Each leg of a walking toy hangs on a lever that a crank rocks 8 degrees each way and that also swings the arm; 200,000 are needed a year. From the hip axis at the robot's middle plane: a 5 mm steel shaft ends 23 mm out, the gearbox wall is at 8.7 mm, a 10 mm round crank with 2.8 mm throw turns 20 mm above the hip, the arm's 3 mm peg moves in an arc 35 mm above, and the lever arm has from 10.6 to 14.3 mm out for itself. The pelvis wall, from 15.8 to 17 mm out, has an 11.2 mm hole, and the leg has a tapered 8 mm square socket from 17.3 to 32 mm with a 2.2 mm tapping screw from outside; a child may force the ankle, 64 mm below the hip, with 70 N, which puts 224 N on the crank.

The forced ankle, not the walking, sets the sizes. The arm fills its gap with 3 mm of thickness. The crank runs in a 10.2 mm slot with 6 mm of stroke, and the cheeks beside it are 4.5 mm wide at the root, where the 224 N bends them, and narrow to 3.3 mm near the top. At the upper end an open fork, 3.2 mm wide with a flared mouth, takes the peg and lets it slide as the two arcs part.

An 11 mm hub passes the pelvis wall, and an 8 mm square with a slight taper fills the leg's socket to within 0.03 mm a side. The bore holds 14 mm of the shaft, so a sideways push leans the leg by no more than about 0.8 degrees, which the bore's draft allows. A pilot hole in the square's end takes the screw.

Acetal slides well on steel and nylon and is stiff enough. One injection moulding joins all these functions. The square carries about 42 MPa in shear when the ankle is forced. That is a tenth more than the 38 MPa or so at which acetal begins to yield in shear, so the middle of its flats may take a lasting twist, and that root is the place to test.

The model, in build123d:

```python
"""Leg lever. Its origin is the hip axis at the robot's middle plane; z runs outward and y up, but constants ending in _Z are heights in the robot. The slot takes the crank, the fork the arm's peg."""

import math
from build123d import *

DRAFT = 0.7
PLAY = 0.2  # of moulded running fits, on the diameter
LEAD = 0.5  # chamfer of a bore that closes over a shaft
PILOT_D = 1.7
SHOULDER_Z = 141
CRANK_Z = 108
HIP_Z = 88
THROW = 2.8
SHOULDER_LEVER = 18
KEY_W = 8
KEY_R = 1
KEY_END = 32
END_PLAY = 0.1
HIP_SHAFT_D = 5
LEVER_PEG_D = 3
HIP_SHAFT_L = 46
CASE_IN = 7.5
CASE_WALL = 1.2
CASE_X = CASE_IN + CASE_WALL
CRANK_D = 10
LEVER_X, LEVER_T, LEVER_HUB_D, LEVER_EYE_D, FORK_W, FORK_L = 11, 3, 11, 13.4, 7.2, 3
CHEEK_ROOT, CHEEK_TOP = 4.5, 2.5  # how far the outline stands outside the line of the slot's flanks, at their foot and level with the slot's top end
LEG_FACE = 17.3  # where the leg lever's square begins


def point(axes, *values):
    return Vector(*(values[axes.index(a)] for a in "xyz"))


def across(pull):
    """The two axes of an outline that is drawn square to the pull, and the pull."""
    return "xyz".replace(pull, "") + pull


def both_sides(half):
    """A whole outline from the half of it that lies at +x."""
    return [*half, *[(-p[0], *p[1:]) for p in half[::-1]]]


def rect(a0, a1, b0, b1):
    return [(a0, b0), (a1, b0), (a1, b1), (a0, b1)]


def grown(outline, by):
    """An outline whose sides are moved outward."""
    turn = math.copysign(1, sum(p[0] * q[1] - p[1] * q[0] for p, q in zip(outline, outline[1:] + outline[:1])))
    normal = lambda p, q: (turn * (q[1] - p[1]) / math.dist(p, q), turn * (p[0] - q[0]) / math.dist(p, q))
    out = []
    for o, p, q in zip(outline[-1:] + outline[:-1], outline, outline[1:] + outline[:1]):
        m, n = normal(o, p), normal(p, q)
        k = by / (1 + m[0] * n[0] + m[1] * n[1])
        out.append((p[0] + k * (m[0] + n[0]), p[1] + k * (m[1] + n[1])))
    return out


def contour(pull, outline, level, radius):
    spots = [point(across(pull), *p, level) for p in outline]
    if not radius:
        return Wire.make_polygon(spots)
    corners = []
    for o, p, q in zip(spots[-1:] + spots[:-1], spots, spots[1:] + spots[:1]):
        u, v = (o - p).normalized(), (q - p).normalized()
        half = math.radians(u.get_angle(v)) / 2
        leg = min(radius / math.tan(half), 0.45 * (o - p).length, 0.45 * (q - p).length)
        corners.append((p + u * leg, p + (u + v).normalized() * leg * (1 - math.sin(half)) / math.cos(half), p + v * leg))
    return Wire([e for c, d in zip(corners, corners[1:] + corners[:1]) for e in (Edge.make_three_point_arc(*c), Edge.make_line(c[2], d[0]))])


def prism(pull, outline, start, end, draft=DRAFT, radius=0, true_at=None):
    """An extrusion along the pull that narrows from start to end by draft, or widens if this is negative."""
    taper = math.tan(math.radians(draft)) * math.copysign(1, end - start)
    true_at = start if true_at is None else true_at
    return Solid.make_loft([contour(pull, grown(outline, (true_at - level) * taper), level, radius) for level in (start, end)], ruled=True)


def post(pull, at, d, start, end, draft=0):
    """A round post or core pin along the pull, d across at start."""
    base = Plane(point(across(pull), *at, start), x_dir=point(across(pull), 0.6, 0.8, 0), z_dir=point(across(pull), 0, 0, end - start))
    long = abs(end - start)
    return Solid.make_cone(d / 2, d / 2 - long * math.tan(math.radians(draft)), long, base) if draft else Solid.make_cylinder(d / 2, long, base)


def turned(axis, at, profile, way=1):
    """A solid of revolution about an axis through at; the profile is (along, radius)."""
    spots = [(profile[0][0], 0)] * bool(profile[0][1]) + list(profile) + [(profile[-1][0], 0)] * bool(profile[-1][1])
    face = Face(Wire.make_polygon([point(across(axis), at[0] + 0.6 * r, at[1] + 0.8 * r, way * a) for a, r in spots]))
    return Solid.revolve(face, 360, Axis(point(across(axis), *at, 0), point(across(axis), 0, 0, 1)))


def bore(pull, at, d, mouth, end, lead=LEAD, draft=0):
    """A hole along the pull with a lead-in at its mouth; it is d across at its end."""
    way = math.copysign(1, end - mouth)
    r = d / 2 + (abs(end - mouth) - lead) * math.tan(math.radians(draft))
    return turned(pull, at, [(mouth - way * 0.1, r + lead + 0.1), (mouth + way * lead, r), (end, d / 2)])


crank, peg = CRANK_Z - HIP_Z, SHOULDER_Z - SHOULDER_LEVER - HIP_Z
slot, stroke, gap, tip = CRANK_D + PLAY, 2 * THROW + 0.4, (LEVER_PEG_D + PLAY) / 2, peg + FORK_L
with BuildPart() as lever:
    with BuildSketch(Plane.XY.offset(LEVER_X)):
        Circle(LEVER_EYE_D / 2)
        cheek = [(slot / 2 + CHEEK_ROOT, crank - stroke / 2), (slot / 2 + CHEEK_TOP, crank + (stroke + slot) / 2)]
        Polygon(*both_sides([(LEVER_EYE_D / 2 - 0.2, 0), *cheek, (FORK_W / 2 + 1, peg - FORK_L), (FORK_W / 2, tip)]), align=None)
        with Locations((0, crank)):
            SlotCenterToCenter(stroke, slot, rotation=90, mode=Mode.SUBTRACT)
        with Locations((0, tip)):
            SlotCenterToCenter(2 * FORK_L + 0.6, 2 * gap, rotation=90, mode=Mode.SUBTRACT)
        Polygon((0, tip - gap - 0.8), (gap + 1.3, tip + 0.5), (-gap - 1.3, tip + 0.5), align=None, mode=Mode.SUBTRACT)
    extrude(amount=LEVER_T)
    add([post("z", (0, 0), LEVER_HUB_D - 2.4, LEVER_X, CASE_X + PLAY, 1), post("z", (0, 0), LEVER_HUB_D, LEVER_X + LEVER_T, LEG_FACE, 0.5)])
    add(prism("z", rect(-KEY_W / 2, KEY_W / 2, -KEY_W / 2, KEY_W / 2), KEY_END, LEG_FACE, -0.55, KEY_R))
    chamfer(lever.faces().sort_by(Axis.Z)[-1].edges(), LEAD)
    add([bore("z", (0, 0), HIP_SHAFT_D + 0.06, CASE_X + PLAY, HIP_SHAFT_L / 2 + END_PLAY, LEAD, 0.5), bore("z", (0, 0), PILOT_D - 0.08, KEY_END, HIP_SHAFT_L / 2, 0.3, 0.5)], mode=Mode.SUBTRACT)

result = lever.part
```
